On a child's wrist-powered hand, five nylon lines end on the forearm cuff. This part anchors them there and lets each be tightened by its own screw.

Heights are from the cuff's flat deck, which is 27 mm wide; the roof beside it starts 4.3 mm lower and falls away to the sides.
- Deck groove: undercut, 9.4 mm wide at the mouth, 12.2 mm at the floor, 2.7 mm deep, with 0.5 mm upright lands at top and bottom. It is open to the rear and blind in front.
- Five pins, 4 mm square and 15.2 mm long, side by side at 7.3 mm pitch, axes 3.4 mm up. Each starts with 4 mm standing out in front, and must slide back 6 mm without turning.
- Five countersunk screws, 2.2 × 14 mm, with 90° heads 4.4 mm across, enter from the rear and must hold at least 5 mm of pin at the start.
- Each line pulls 22 N forward.
- Indoor wear, 0 to 40 °C.
- 20 a year.

The load is 110 N forward, and the groove's blind end can take it directly. A dovetail tongue under the block, with 0.2 mm of play, butts against that end on about 26 mm²: 4.3 MPa.

I print it in PLA, standing on its back wall. The five bores and the tongue then rise upright without supports, and the load presses the layers together.

The bores are 4.4 mm square, so the pins slide but cannot turn. Walls of 2.9 mm stand between them. The back wall is 2.4 mm thick. With the screw head 0.6 mm proud and 6 mm of take-up, 14 − 0.6 − 2.4 − 6 = 5 mm of thread remains in the pin, just what is asked. That fixes the length: 2.4 + 6 + 15.2 − 4 = 19.6 mm.

Two skirts reach down beside the deck with 0.3 mm of room each. The shallow countersinks are 3.2 mm across.

The part in CadQuery (millimetres):

```python
"""Tensioner block: x runs forward from its rear face, and the deck's top lies at z = 27.4."""

import cadquery as cq

GAP = 0.3                       # at each side of the deck
SWING = 0.4                     # on the width of a pin's square bore
END_PLAY = 0.1
DECK_Z = 27.4
DECK_W = 27
DOVETAIL_NECK, DOVETAIL_FOOT, DOVETAIL_H = 9.4, 12.2, 2.7  # the groove's mouth, floor and depth
DOVETAIL_LAND, DOVETAIL_PLAY = 0.5, 0.2
BLOCK_L = 19.6
BLOCK_W = 36.8
BLOCK_Z = (25.7, 34.1)
BLOCK_WALL = 2.4
TENSION_Z, TENSION_PITCH = 30.8, 7.3
TENSION_A = 4
TENSION_SCREW, SCREW_PROUD = (2.2, 14), 0.6                # 5 of thread hold as drawn, and at full take-up the tip is 1 short of the line's hole in the pin
DIGITS = {"thumb": ("medium", 13, 0), "index": ("medium", 0, 0), "middle": ("long", 0, 0), "ring": ("medium", 1, 0), "little": ("short", 21, 7)}
TENSION_Y = {name: (2 - k) * TENSION_PITCH for k, name in enumerate(DIGITS)}


def dovetail(play, top=DECK_Z):
    """The dovetail's section across the cuff, less its play."""
    foot, neck, floor = DOVETAIL_FOOT / 2 - play, DOVETAIL_NECK / 2 - play, DECK_Z - DOVETAIL_H
    half = [(foot, floor + play), (foot, floor + DOVETAIL_LAND), (neck, DECK_Z - DOVETAIL_LAND), (neck, top)]
    return half + [(-y, z) for y, z in half[::-1]]


tension_points = [(y, 0) for y in TENSION_Y.values()]

deck = cq.Workplane("YZ").rect(DECK_W + 2 * GAP, 2 * (DECK_Z + END_PLAY)).extrude(BLOCK_L)
tongue = cq.Workplane("YZ").polyline(dovetail(DOVETAIL_PLAY, DECK_Z + 1)).close().extrude(BLOCK_L)
bores = (
    cq.Workplane("YZ", origin=(BLOCK_WALL, 0, TENSION_Z))
    .pushPoints(tension_points)
    .rect(TENSION_A + SWING, TENSION_A + SWING)
    .extrude(BLOCK_L)
)
rear = cq.Workplane(cq.Plane(origin=(0, 0, TENSION_Z), xDir=(0, 1, 0), normal=(-1, 0, 0)))

block = (
    cq.Workplane("YZ")
    .moveTo(0, BLOCK_Z[0])
    .rect(BLOCK_W, BLOCK_Z[1] - BLOCK_Z[0], centered=(True, False))
    .extrude(BLOCK_L)
    .edges("|X")
    .fillet(0.9)
    .cut(deck)
    .union(tongue)
    .cut(bores)
    .copyWorkplane(rear)
    .pushPoints(tension_points)
    .cskHole(TENSION_SCREW[0] + 0.3, 2 * (TENSION_SCREW[0] - SCREW_PROUD), 90, depth=BLOCK_WALL + 1)
)

result = block
```
